Behind the roll servo in a walking robot's left ankle, a plate joins two cheeks, steadies the bottom of the servo and carries the rear pivot of the foot. Its datum is the roll axis (x outward, y up) at the level of the cheeks' rear edges, which lie at x 23 to 31 and −27.5 to −21.5 with M3 threads at x 27 and −24.5, y 14 and 21; the case, 20 mm high from x −10 to 31, ends 1 mm behind that level, with M2 case screws at x −7.5 and 28.5, y ±7.5. The pivot pin has a 5.06 mm shank and a 7 × 0.9 head and takes 45 N at 10.1 mm behind the level, the foot's upright swings 7 mm behind it, 25° each way, with the top of the sole 27 below the axis, and the shin's end sweeps 20.3 mm round an axis 32 above and 14.5 ahead; one a year.

Seven millimetres lie between the cheeks and the swinging upright, so a 6 mm plate runs with 1 mm to spare. The two case screws nearest the axis stand in the upright's way, and all four heads are sunk 2 mm. The cheek screws lie 28 mm or more from the axis, beyond the upright's round top, and may stand proud.

Milled acetal suits the mix of seats. A 1 mm pocket holds the case sideways. In its floor a 7.2 mm recess takes the pin's head, so the servo keeps the pin from backing out. The shank is pressed into the last 4 mm.

The top edge between the cheeks stays at y 13. That is 23.9 mm from the shin's axis against a sweep of 20.3. Only the ears rise to y 25, where the cheek screws need them.

At full roll a square lower corner at the outer end would reach 28.7 mm toward the sole, which lies at 27. Bevelled 5 mm, it reaches 26.6. The two 1.6 mm holes in that end have no mate on this robot and can be left out.

CAD program (FreeCAD, mm):

```python
"""Left ankle rear. z runs forward, from 0 at the top of the servo's lugs; the cheeks' rear edges are at z = -29."""

import FreeCAD as App
import Part
from FreeCAD import Vector

X = Vector(1, 0, 0)
Z = Vector(0, 0, 1)
PLATE = 6
LEAD_IN = 0.3
SEAT_PLAY = 0.2  # all round a servo case
CLEAR = {2: 2.2, 2.5: 2.7, 3: 3.2}
COUNTERBORE = {2: 4.4, 3: 6.2}
SUNK = 2
SERVO_LENGTH, SERVO_WIDTH, SERVO_NOSE, SERVO_DEPTH, SERVO_INSET = 41, 20, 10, 30, 2.5
CASE_R = 1.5
HORN_T = 2
HORN_FACE = 16.5
HORN_UNDER = HORN_FACE - HORN_T
DRIVEN = HORN_UNDER - PLATE  # the inner face of a driven plate
SPAN = SERVO_DEPTH - 1  # between the two plates of a block: the case sits 1 deep in the second
BASE_OUT = -SPAN - PLATE  # that plate's outer face
IDLER = BASE_OUT - 1  # the inner face of the plate that carries the bearing
PIN_D = 5
PIN_HEAD_D = 7
PIN_HEAD_SEAT = -SPAN - 2
SIDE_HALF = 13
ANKLE_DROP, ANKLE_CHEEK_T, ANKLE_SCREWS, ANKLE_EAR, ANKLE_END, ANKLE_BEVEL = 32, 8, (11, 18), 7, 40, 5
END_HOLE, END_HOLES = (1.6, 3), (-3, 3)

MIDDLE = SERVO_LENGTH / 2 - SERVO_NOSE


def grid(x, dx, dy):
    return [(x + i * dx / 2, j * dy / 2) for i in (-1, 1) for j in (-1, 1)]


CASE_HOLES = grid(MIDDLE, SERVO_LENGTH - 2 * SERVO_INSET, SERVO_WIDTH - 2 * SERVO_INSET)
AXIS = [(0, 0)]
CHEEK_OUT, CHEEK_IN = SPAN / 2 + DRIVEN, SPAN / 2 + IDLER  # the ankle cheeks' inner faces, from the leg's middle
ANKLE_HOLES = [(x, ANKLE_DROP - y) for x in (CHEEK_OUT + ANKLE_CHEEK_T / 2, CHEEK_IN - PLATE / 2) for y in ANKLE_SCREWS]


def slab(corners, z0, z1, radii=()):
    """A plate with straight edges; radii gives each corner's radius."""
    points = [Vector(x, y, z0) for x, y in corners]
    plate = Part.Face(Part.makePolygon(points + points[:1])).extrude(Z * (z1 - z0))
    for (x, y), r in zip(corners, radii):
        if r:
            middle = Vector(x, y, (z0 + z1) / 2)
            plate = plate.makeFillet(r, [e for e in plate.Edges if e.CenterOfMass.distanceToPoint(middle) < 0.01])
    return plate


def bore(body, points, d, z0, z1, lead=0):
    """Round holes from their mouth at z0 to z1."""
    way = Vector(0, 0, 1 if z1 > z0 else -1)
    for x, y in points:
        mouth = Vector(x, y, z0)
        body = body.cut(Part.makeCylinder(d / 2, abs(z1 - z0), mouth, way))
        if lead:
            body = body.cut(Part.makeCone(d / 2 + lead, d / 2, lead, mouth, way))
    return body


def sunk(body, points, d, z0, z1, depth=SUNK):
    """Holes for screws whose heads lie below the face at z0."""
    body = bore(body, points, CLEAR[d], z0, z1)
    return bore(body, points, COUNTERBORE[d], z0, z0 + depth)


def case_seat(body, z0, z1):
    w, h = SERVO_LENGTH + 2 * SEAT_PLAY, SERVO_WIDTH + 2 * SEAT_PLAY
    pocket = Part.makeBox(w, h, z0 - z1, Vector(MIDDLE - w / 2, -h / 2, z1))
    uprights = [e for e in pocket.Edges if abs(e.CenterOfMass.z - (z0 + z1) / 2) < 0.01]
    body = body.cut(pocket.makeFillet(CASE_R + SEAT_PLAY, uprights))
    mouth = [e for e in body.Edges
             if abs(e.CenterOfMass.z - z0) < 0.01
             and abs(e.CenterOfMass.x - MIDDLE) < w / 2 + 0.01
             and abs(e.CenterOfMass.y) < h / 2 + 0.01]
    return body.makeChamfer(LEAD_IN, mouth)


def servo_pocket(body):
    """The bottom of the case sits in it. Four M2x35 take the place of the servo's own M2x30, and bite 8 into the gear cover."""
    body = case_seat(body, -SPAN, -SERVO_DEPTH)
    return sunk(body, CASE_HOLES, 2, BASE_OUT, -SERVO_DEPTH)


def pin_seat(body, face=-SERVO_DEPTH):
    body = bore(body, AXIS, PIN_HEAD_D + 0.2, face, PIN_HEAD_SEAT)
    return bore(body, AXIS, PIN_D, PIN_HEAD_SEAT, BASE_OUT, LEAD_IN)


def ankle_cross(z):
    """x is outward, y up; an ear on each side lies on a cheek."""
    inner, ear, top, bevel = CHEEK_IN - PLATE, ANKLE_DROP - ANKLE_EAR, SIDE_HALF, ANKLE_BEVEL
    outer = CHEEK_OUT + ANKLE_CHEEK_T
    corners = [(inner + bevel, -top), (ANKLE_END - bevel, -top), (ANKLE_END, bevel - top), (ANKLE_END, top - bevel), (outer, top + bevel), (outer, ear),
               (CHEEK_OUT, ear), (CHEEK_OUT, top), (CHEEK_IN, top), (CHEEK_IN, ear), (inner, ear), (inner, bevel - top)]
    body = slab(corners, z, z + PLATE, [0, 0, 0, 0, 4, 0, 0, 2, 2])
    body = bore(body, ANKLE_HOLES, CLEAR[3], z, z + PLATE)
    for y in END_HOLES:
        body = body.cut(Part.makeCylinder(END_HOLE[0] / 2, END_HOLE[1], Vector(ANKLE_END, y, z + PLATE / 2), -X))
    return body


part = ankle_cross(BASE_OUT)
part = servo_pocket(part)
part = pin_seat(part)

result = part
Part.show(result)
```
